Each jaw of a crate gripper is a parallelogram with an outer and an inner link. The inner one needs a bar between its two pivot tubes.

Take the root pin's centre as datum. The tubes are 36 mm outside and 585 mm apart, centre to centre; the root tube is 120 mm long and the tip tube 68, both centred on the bar's middle plane. The bar keeps the pad parallel, with up to 7 kN along it, push or pull. It may also have to carry half a 60 kg crate, acting along the pins, about 0.89 m from the root.

Within 210 mm of the root two drive links cross it, one on each side; along the pin they leave free from 25.6 mm on one side of the middle plane to 38.8 on the other. The outer link passes 20 mm from the pin-to-pin line. 300 a year, dusty work.

I use a flat S355 bar, 12.7 mm thick, and set its width along the pins, because the crate's weight bends it that way. It is laser-cut, 549 mm long, and its square ends butt against the tubes for welding.

Near the root the drive links set the width: 44 mm leaves 3.6 mm to the nearer one. If this bar had to take the half crate alone, 295 N × 0.89 m = 263 N·m on 12.7 × 44² / 6 gives 64 MPa, so the narrow part is strong enough.

The bar starts to widen 201 mm from the root pin, so at the links' limit of 210 it is 46 mm wide and still leaves 2.6. Beyond them it reaches 80 mm, which stiffens its middle, and then tapers back to 44 at the shorter tip tube. The corners have 40 mm radii.

The push along the bar could buckle it the thin way. For 585 mm between pins and a 44 × 12.7 section that takes about 45 kN, against 7. The same thickness keeps it 6.4 mm either side of the pin line, well inside the room beside the outer link.

CAD program (FreeCAD, mm):

```python
"""Inner bar. Its root end lies on x = 0, 18 mm from the root pin's centre; x runs toward the tip, y along the pins."""

import math
import FreeCAD as App
import Part
from FreeCAD import Vector

T13 = 12.7


def both_y(half):
    """A symmetric outline from its -y half, which runs toward +x."""
    return [*half, *[(p[0], -p[1], *p[2:]) for p in reversed(half)]]


JAW_BOSS = 36
JAW_LINK = 585
INNER_BAR = both_y([(0, -22), (190, -22, 40), (240, -40, 40), (370, -40, 40), (JAW_LINK - JAW_BOSS, -22)])


def outline(corners, z):
    """A face at height z; a corner's third number is its radius."""
    count = len(corners)
    points = [Vector(c[0], c[1], z) for c in corners]
    arcs = []
    ends = []
    for k, corner in enumerate(corners):
        point = points[k]
        if len(corner) == 2:
            arcs.append(None)
            ends.append((point, point))
            continue
        radius = corner[2]
        before = (points[k - 1] - point).normalize()
        after = (points[(k + 1) % count] - point).normalize()
        half = before.getAngle(after) / 2
        back = radius / math.tan(half)
        start, end = point + before * back, point + after * back
        middle = point + (before + after).normalize() * (radius / math.sin(half) - radius)
        arcs.append(Part.Arc(start, middle, end).toShape())
        ends.append((start, end))

    edges = []
    for k in range(count):
        if arcs[k]:
            edges.append(arcs[k])
        edges.append(Part.LineSegment(ends[k][1], ends[(k + 1) % count][0]).toShape())
    return Part.Face(Part.Wire(edges))


def make_inner_bar():
    return outline(INNER_BAR, -T13 / 2).extrude(Vector(0, 0, T13))


result = make_inner_bar()
Part.show(result)
```
